A folding joint at the foot of a fuse holder needs its pivot. The fork's two ears are 4 mm thick and 20 mm apart, one drilled 4.9 mm and the other 6.1 mm, and between them turns a bronze knuckle, 18 mm wide with a 6.2 mm bore. The joint folds through 71° each time the fuse operates and must fold freely under a light thrust, after years in salt air without grease, so nothing may squeeze the ears together. When the falling holder hits its stop, up to 37 N m passes through the joint as a couple between the pivot and a stop face 13 mm away, which loads the pivot across with about 2.8 kN; it must not come out, and 30,000 joints are built a year.

The danger here is a pivot that pinches the fork as it is secured, so this pin is fixed to one ear only.

With the holes enlarged as asked below, a 6.8 mm tail passes through the ear with the small hole, and a shoulder bears on that ear's inner face. The tail's hollow end, 5.2 mm inside, is rolled over to a 9.6 mm rim, so the ear is clamped between rim and shoulder. The 8.5 mm shank then runs through knuckle and second ear with 0.2 and 0.1 mm of play. Its 12 mm head stands 0.8 mm clear of that ear, so it cannot draw the fork together.

Spread over the 18 mm knuckle, the 2.8 kN bends the shank with 2.8 × (24/4 − 18/8) = 10.5 N m. Soft 304 yields at about 210 MPa. A 6 mm shank, which would suit the holes in the brief, would see 500 MPa, more than twice its yield, and even its full plastic moment is only 7.6 N m: a hard drop would bend it, and a bent pin can bind the joint. At 8.5 mm the stress is 175 MPa. The tail carries 1.4 kN × 2 mm = 2.8 N m at the shoulder, or 90 MPa.

This pin needs larger holes than the brief gives. The fork's designer is asked to drill the ears 6.9 and 8.6 mm instead of 4.9 and 6.1 mm, and the knuckle's designer to bore it 8.7 mm instead of 6.2 mm. That leaves more than 2 mm of metal round each hole. Drop tests must confirm the joint.

Head, shoulder and hollow lie on one axis, so the pin is cold headed. 304 needs no coating.

The model, in CadQuery:

```python
"""Toggle pin, as rolled. z runs from the outer face of the ear with the small hole toward the head; before it is rolled, the rim is a length of the hollow tail."""

import cadquery as cq

LOWER_PIN = 28
EAR_IN = 10
TOGGLE_D, TOGGLE_TAIL, TOGGLE_HOLLOW, TOGGLE_RIM = 8.5, 6.8, (5.2, 1), (9.6, 1)
TOGGLE_HEAD = (12, 2)
TOGGLE_FLOAT = 0.8

rim, rim_h = TOGGLE_RIM

shoulder, neck, (head, head_h), (hollow, depth) = LOWER_PIN / 2 - EAR_IN, LOWER_PIN + TOGGLE_FLOAT, TOGGLE_HEAD, TOGGLE_HOLLOW
profile = [(0, depth), (hollow, depth), (hollow, -rim_h), (rim, -rim_h), (rim, 0), (TOGGLE_TAIL, 0),
           (TOGGLE_TAIL, shoulder), (TOGGLE_D, shoulder), (TOGGLE_D, neck), (head, neck), (head, neck + head_h), (0, neck + head_h)]

part = (
    cq.Workplane("XZ")
    .polyline([(d / 2, z) for d, z in profile])
    .close()
    .revolve(360, (0, 0, 0), (0, 1, 0))
)
# under the head, where it meets the shank
part = part.faces("|Z").faces(">Z[-2]").edges(cq.selectors.RadiusNthSelector(0)).fillet(0.3)
part = part.faces(">Z").edges().fillet(0.5)
part = part.faces("<Z").edges().fillet(0.35)

result = part
```
